Three phase leads leave a stepper motor's winding space through a window in a die-cast wall, whose edges would wear their insulation. This part lines the window and holds the leads. Depths are from the wall's rear face; angles run anticlockwise from the right, seen from the rear.
- Window: curved on radius 37.8, end centres at 246° and 319°, 4 wide at the rear face, narrowing by 7° a side through a 2.5 mm wall
- Leads: 2 mm across, on the same radius at 252.8°, 282.8° and 312.8°
- Behind the wall: a cover with an inside radius of 40.5
- Ahead of the wall: 1 mm free before the wiring
- Fitted from the rear by hand, before the leads
- Up to 130 °C
- 6,000 a year

Heat and a push fit both point to silicone, pressed in a two-plate mould that parts under the flange.

The body follows the window's taper, so it seats without play. On the rear a flange 5 mm wide and 1 mm thick stops it; its outer edge lies at radius 40.3, just inside the cover.

On the far side the window is 3.4 mm wide. A barb there stands out 0.35 mm on each side and is 0.8 mm long, short enough for the space before the wiring. Its 30° slope brings the tip down to about 3.2 mm, so it enters the throat and then snaps behind the wall. Silicone is soft enough for the barb to strip out of the mould as well.

Three 2 mm holes match the leads, keep them apart and hold them away from the metal.

CAD program (FreeCAD, mm):

```python
"""Lead grommet. Lines the window of the rear shield and holds the three phase leads; its own Z starts at the shield's back."""

import math
import FreeCAD as App
import Part
from FreeCAD import Vector

DRAFT_SHORT = 3.5
REAR_WEB = 2.5
WINDOW_R = 37.8  # for the phase leads
WINDOW_W = 4
WINDOW_ANGLES = (246, 319)
POLES = 12
POLE_STEP = 360 / POLES
POLE_W = 7
SLOT_FLOOR = 49
LINER_T = 0.5  # thinnest film profile that can be drawn
WIRE_D = 1.0
WIRE_PITCH = 1.06  # over the enamel
LAYERS = 5
LAYER_TURNS = 8
COIL_FIRST = SLOT_FLOOR - LINER_T - WIRE_D / 2 - 0.03
COIL_HALF = POLE_W / 2 + LINER_T + WIRE_D / 2
LEAD_D = 2
FIRST_POLE = 330
LEAD_POLES = (12, 11, 10)  # the corners U, V and W of the delta
GROMMET_FLANGE = (5, 1)  # width, thickness
GROMMET_BARB = (0.35, 0.8, 30)  # overhang, length, lead-in angle


def slope(degrees):
    return math.tan(math.radians(degrees))


def turned(x, y, degrees):
    c, s = math.cos(math.radians(degrees)), math.sin(math.radians(degrees))
    return x * c - y * s, x * s + y * c


def profile_face(points):
    """Face in the XZ plane through the given (x, z) points."""
    corners = [Vector(x, 0, z) for x, z in points]
    return Part.Face(Part.makePolygon(corners + corners[:1]))


def coil_legs():
    """Where each straight leg of the wire lies, in winding order: (along the pole, across it)."""
    legs, place = [(COIL_FIRST, -COIL_HALF)], COIL_FIRST - WIRE_PITCH
    for layer in range(LAYERS):
        half = COIL_HALF + layer * WIRE_PITCH
        for _ in range(LAYER_TURNS):
            legs.append((place, half))
            place += WIRE_PITCH if layer % 2 else -WIRE_PITCH
            legs.append((place, -half))
    return [*legs, (place, half)]


def coil_end(pole, leg):
    """Radius and angle of a coil's start (leg 0) or finish (leg -1); poles count from 1."""
    x, y = coil_legs()[leg]
    return math.hypot(x, y), FIRST_POLE + (pole - 1) * POLE_STEP + math.degrees(math.atan2(y, x))


(overhang, length, lead_in), throat = GROMMET_BARB, WINDOW_W - 2 * REAR_WEB * slope(2 * DRAFT_SHORT)
flange_w, flange_t = GROMMET_FLANGE
bottom = -REAR_WEB - length
origin, z_axis = Vector(0, 0, 0), Vector(0, 0, 1)

# half width and height of each corner of the section, from the flange down to the barb's tip
outline = [
    (flange_w / 2 - flange_t * slope(DRAFT_SHORT), flange_t),
    (flange_w / 2, 0),
    (WINDOW_W / 2, 0),
    (throat / 2, -REAR_WEB),
    (throat / 2 + overhang, -REAR_WEB),
    (throat / 2 + overhang - length * slope(lead_in), bottom),
]
outer = [(WINDOW_R + half, z) for half, z in outline]
inner = [(WINDOW_R - half, z) for half, z in reversed(outline)]

# the curved length of the grommet
section = profile_face(outer + inner)
grommet = section.revolve(origin, z_axis, WINDOW_ANGLES[1] - WINDOW_ANGLES[0])
grommet = grommet.rotated(origin, z_axis, WINDOW_ANGLES[0])

# its round ends
half_section = profile_face([(WINDOW_R, flange_t)] + outer + [(WINDOW_R, bottom)])
ends = []
for angle, side in zip(WINDOW_ANGLES, (-1, 1)):
    end = half_section.revolve(Vector(WINDOW_R, 0, 0), Vector(0, 0, side), 180)
    ends.append(end.rotated(origin, z_axis, angle))
grommet = grommet.multiFuse(ends).removeSplitter()

# the holes for the leads
for pole in LEAD_POLES:
    x, y = turned(WINDOW_R, 0, coil_end(pole, -1)[1])
    hole = Part.makeCylinder(LEAD_D / 2, flange_t - bottom + 2, Vector(x, y, bottom - 1))
    grommet = grommet.cut(hole)

result = grommet
Part.show(result)
```
